A friction brake keeps a drone's folding arm where it is left. We need its pressure piece, 720 a year. It sits on a 6 mm pin and passes spring force to a friction lining of 16 mm diameter.

Datum: the lining's face, on the pin's axis. A fixed cheek of anodised aluminium lies from 2 to 7.9 mm away along the pin, with a 9 mm bore for this part to slide in. The cheek is a flange whose back is flat, 9 mm from the pin's axis, with free space behind it. A disc spring stack with a 6.2 mm bore presses from beyond the cheek with 1,600 N, and must never touch the cheek, even as the lining wears a little.

The lining drags with 3.3 N m, and the part must not turn with it. Up to 650 N also passes sideways from pin to cheek. Rain and spray reach everything.

It must slide for years in a wet aluminium bore, so it is milled from stainless, which doesn't rust solid there. The bore's anodising must stay whole, since bare aluminium corrodes against wet stainless and would jam the boss. I chose 17-4PH in condition H1025, milled from bar that is already aged, so no heat treatment follows. 303 cuts more easily, but it is too weak for the lip, as the last sum shows.

A 16 mm disc, 1.5 mm thick, covers the whole lining and leaves 0.5 mm to the cheek. An 8.96 mm boss runs through the 9 mm bore and stands 0.8 mm out on the far side, where the springs bear on its end. Their force therefore reaches the lining and not the cheek. The boss also spreads the 650 N over 9 x 5.9 mm, about 12 MPa.

To stop rotation, the disc extends to a lip behind the cheek, 2 mm thick and 12 mm wide, with 0.1 mm of clearance. At its end, 6 mm off centre, the drag amounts to 3.3 / 0.006 = 550 N. The lip overlaps the cheek by 2.5 mm along the pin.

The 550 N act at one corner of the lip, 2.5 mm from the middle of the 1.5 mm plate that carries it. They bend the plate with 550 x 2.5 / (12 x 1.5² / 6) = 306 MPa. The pull itself adds 550 / (12 x 1.5) = 31 MPa, and its place 6 mm off centre adds 550 x 6 / (1.5 x 12² / 6) = 92 MPa. That makes about 430 MPa, and annealed 303 yields at about 240, so a lip of 303 would bend. 17-4PH in condition H1025 yields at about 1,000 MPa, 2.3 times the stress, and resists rust at least as well.

CAD program (CadQuery, mm):

```python
"""Brake shoe, of 17-4PH stainless in condition H1025. z = 0 on the face that presses the lining."""

import cadquery as cq

FLANGE_T = 9
PIN_D = 6
FORK_W = 31
TONGUE_W = 12
LINING_D, LINING_T = 16, 1.6
SHOE_T = 1.5
SHOE_BOSS_D = 9
SHOE_PROUD = 0.8
SHOE_LIP = (2, 12, 3)
FORK_SLOT = TONGUE_W + 2 * LINING_T  # without the shoe's room
SHOE_L, SHOE_FIT = FORK_W / 2 + SHOE_PROUD - FORK_SLOT / 2, SHOE_BOSS_D - 0.04
LIP_X = -FLANGE_T - 0.1

tail = cq.Workplane("XY", origin=(LIP_X - SHOE_LIP[0], 0, 0)).box(
    SHOE_LIP[0] - LIP_X, SHOE_LIP[1], SHOE_T, centered=(False, True, False)
)
lip = cq.Workplane("XY", origin=(LIP_X - SHOE_LIP[0], 0, SHOE_T)).box(
    *SHOE_LIP, centered=(False, True, False)
)
boss = cq.Workplane("XY").circle(SHOE_FIT / 2).extrude(SHOE_L)

shoe = (
    cq.Workplane("XY")
    .circle(LINING_D / 2)
    .extrude(SHOE_T)
    .union(tail)
    .edges("|Z")
    .filter(lambda e: LIP_X < e.Center().x < 0)
    .fillet(3.2)
    .union(lip)
    .union(boss)
    .faces(">Z")
    .edges()
    .chamfer(0.3)
    .faces(">Z")
    .workplane()
    .hole(PIN_D)
)

result = shoe
```
